- Hollow column between a wafer heater at 400 °C and a collar at about 70 °C on a cooled chamber floor.
- Both neighbours are 6061 aluminium, 53 mm outside, with a centring spigot 48.9 mm across and 4 long. Their end faces stand 175.6 mm apart, and a 0.3 mm weld filler ring lies on each.
- Room air at 1 bar inside, vacuum with oxygen plasma outside; both joints must be helium tight.
- Heater tubes and sensors run through the middle, within a 24 mm circle.
- The floor can take 200 W in all, including what the column picks up along its side.
- 200 needed a year.

Two demands pull on the wall: it must hold air pressure, and it must pass little heat. Stainless steel would insulate better but can't be fusion welded to aluminium neighbours, so this is 6061 tube, turned and bored, and hard anodised after welding.

The bore is opened to 50 mm between the ends, which leaves 1.5 mm of wall over 157 mm. Conduction is then 243 mm² x 0.18 W/mm K x 330 K / 157 mm, about 90 W. A 5 mm wall would pass about three times as much. The hoop stress is only 0.1 x 25 / 1.5 = 1.7 MPa.

At each end the bore narrows to 49 mm for 6 mm, which centres the neighbour's spigot with 0.1 mm play and gives the weld a 2 mm wall. A 3 mm ramp joins it to the waist. The end faces are square, and the part is the same both ways round.

CAD program (CadQuery, mm):

```python
"""Stem."""

import cadquery as cq

STEM_D, STEM_L = 53, 175
STEM_BORE, WAIST_RAMP = 50, 3  # the thin wall keeps the heat in the platen
REGISTER_D = 49
REGISTER_DEPTH = 6

end = [
    (STEM_D / 2, 0),
    (REGISTER_D / 2, 0),
    (REGISTER_D / 2, REGISTER_DEPTH),
    (STEM_BORE / 2, REGISTER_DEPTH + WAIST_RAMP),
]

stem = (
    cq.Workplane("XZ")
    .polyline(end + [(r, STEM_L - z) for r, z in end[::-1]])
    .close()
    .revolve(360, (0, 0, 0), (0, 1, 0))
)

result = stem
```
